Shows the maker's name and the type on a small air gripper, so that a dealer can identify it years later.
- It goes on a flat side face of hard anodised aluminium, 98.4 long and 28.6 high. No holes may be added to that face: an air passage runs close beneath.
- The strip along the front edge, 6 mm high, is taken by a serial label, and screw holes lie near both front corners.
- It may add up to 3 mm to the gripper's thickness.
- The lettering must stay readable after wiping with oil and cleaner, at 5 to 60 °C.
- No load. 1,000 a year.

Since the face may not be drilled, the plate is bonded. I use 5052-H32 aluminium sheet, laser-cut and anodised black: the colour is part of the surface, so wiping does not lift it, and the plate expands with the body beneath it.

At 32 x 16 mm it has room for two lines of lettering and fits well behind the serial label. It is 1 mm thick, stiff enough to stay flat while the bond sets and a third of the height allowed. The corners have a 0.3 mm radius, to take off the sharp points.

A plain black plate would not identify the gripper. Before it is bonded, the maker's name and the type are therefore laser-marked into the black anodised layer, in two lines of capitals 2.5 mm high: they come out light on black, with no ink for oil or cleaner to lift.

CAD program (FreeCAD, mm):

```python
"""Nameplate. The maker's name and the type are laser-marked on its top face, in capitals 2.5 high."""

import FreeCAD as App
import Part
from FreeCAD import Vector

PLATE_L, PLATE_W, PLATE_T, PLATE_R = 32, 16, 1, 0.3

plate = Part.makeBox(PLATE_L, PLATE_W, PLATE_T, Vector(-PLATE_L / 2, -PLATE_W / 2, 0))
corners = [
    e for e in plate.Edges
    if e.BoundBox.ZLength > PLATE_T / 2
]
plate = plate.makeFillet(PLATE_R, corners)

result = plate
Part.show(result)
```
